- Carries the roller through which a gym machine's pedal pushes a lever.
- Datum: outer face of the pedal's arm, a 38.1 mm square steel tube that the pin crosses and is fixed in.
- The roller is plastic, 40 mm wide, with a 16 mm bore. It runs on the pin with its centre 110 mm from the datum, on the far side of the arm.
- The roller must turn freely, and come off for replacement with a spanner.
- Load at the roller's centre: 1,000 N from the full stack, 1,500 N with a jerk, square to the pin.
- Slow turning, indoors, without regular greasing.
- 100 needed each year.

The roller hangs 72 mm beyond the arm, so the pin is a cantilever with 1,500 × 72 = 108 Nm at the arm's face. A plain pin to suit the 16 mm bore would see about 275 MPa there. I keep 22.225 mm bar up to the roller, which brings it down to 100 MPa. The journal, 15.85 mm across, has only a 20 mm lever and sees 78 MPa. The steel is S355, which welds well.

The step between the two diameters locates the roller. The journal is 40.6 mm long for a 40 mm roller, so a washer and lock nut can be tightened on its end while the roller keeps 0.6 mm of play. The M10 stud is 18 mm long, with a relief at its root for the threading tool.

The pin is turned in one piece, 148 mm long. Journal and thread are masked when the pedal is coated.

CAD program (OpenSCAD, mm):

```openscad
// Roller pin.

$fn = 96;

PEDAL_W = 38.1;
PEDAL_Y = -91;
ROLLER_W = 40;
ROLLER_BORE = 16;
ROLLER_BAR = 22.225;
ROLLER_STUD = 18;
BREAK = 0.5;
PEDAL_FACE = PEDAL_Y - PEDAL_W / 2;
// [diameter, length] of each step, from the bottom up
ROLLER_PIN = [
    [ROLLER_BAR, -PEDAL_FACE - ROLLER_W / 2 - 0.3],
    [ROLLER_BORE - 0.15, ROLLER_W + 0.6],
    [10, ROLLER_STUD]
];
// [root diameter, width] of the groove at the foot of the stud
RELIEF = [7.8, 3.15];

module roller_pin() {
    bar = ROLLER_PIN[0][0] / 2;
    journal = ROLLER_PIN[1][0] / 2;
    stud = ROLLER_PIN[2][0] / 2;
    root = RELIEF[0] / 2;

    z1 = ROLLER_PIN[0][1];
    z2 = z1 + ROLLER_PIN[1][1];
    z3 = z2 + ROLLER_PIN[2][1];

    rotate_extrude()
        polygon([
            [0, 0],
            [bar - BREAK, 0],
            [bar, BREAK],
            [bar, z1],
            [journal, z1],
            [journal, z2],
            [root, z2],
            [root, z2 + RELIEF[1]],
            [stud, z2 + RELIEF[1]],
            [stud, z3 - BREAK],
            [stud - BREAK, z3],
            [0, z3]
        ]);
}

roller_pin();
```
